- Half of a bell crank at the eave of a feed bin. It turns a driver's downward pull into a pull along the roof. Two plates work side by side.
- Datum: fixed pivot (0, 0); x outward, z up, lid shut.
- Pull tube's pin at (129, 272), roof tube's pin at (−81, 372). All three pins are 8 mm bolts.
- The plates stand either side of 19 mm tubes, their inner faces 20 mm apart. The fixed bracket's ears are 27 mm apart inside, and the plates turn between them.
- The crank turns outward by 78°. The driver pulls with up to 200 N, shared by both plates.
- Rain and sun all year.
- 2,000 a year.

Three pins in one plane and light loads call for a flat plate, laser-cut from galvanised DX51D and powder-coated. There is nothing to bend.

The bracket leaves 3.5 mm for each plate, so I take 3 mm and keep 0.5 mm of play. With 100 N on a plate, the pull tube's bolt bears on it with about 4 MPa. Strength doesn't decide the thickness; the room does.

The outline is the full triangle between the pins, grown by 14 mm with round corners. A bent arm would save some steel, but the triangle ties the two outer pins directly and has no inner corner to flex. The 8.5 mm holes let the bolts turn and keep almost 10 mm of metal to the edge. The plate has no left or right, so one part serves both sides.

The model, in OpenSCAD:

```openscad
/*
Pivot plate, drawn in its place on the bin: x outward from the bin's axis, z up from the pad.

The brief's datum, the fixed pivot, is at CRANK_PIN.
*/

$fn = 96;

HEAVY_T = 3;
PIVOT_D = 8.5;
CRANK_PIN = [1408, 3748];
ROOF_PIN = [1327, 4120];
PULL_PIN = [1537, 4020];
CRANK_EDGE = 14;

module plate_profile() {
    difference() {
        offset(r = CRANK_EDGE)
            polygon([CRANK_PIN, PULL_PIN, ROOF_PIN]);

        for (pin = [ROOF_PIN, PULL_PIN, CRANK_PIN])
            translate(pin)
                circle(d = PIVOT_D);
    }
}

translate([0, HEAVY_T, 0])
    rotate([90, 0, 0])
        linear_extrude(height = HEAVY_T)
            plate_profile();
```
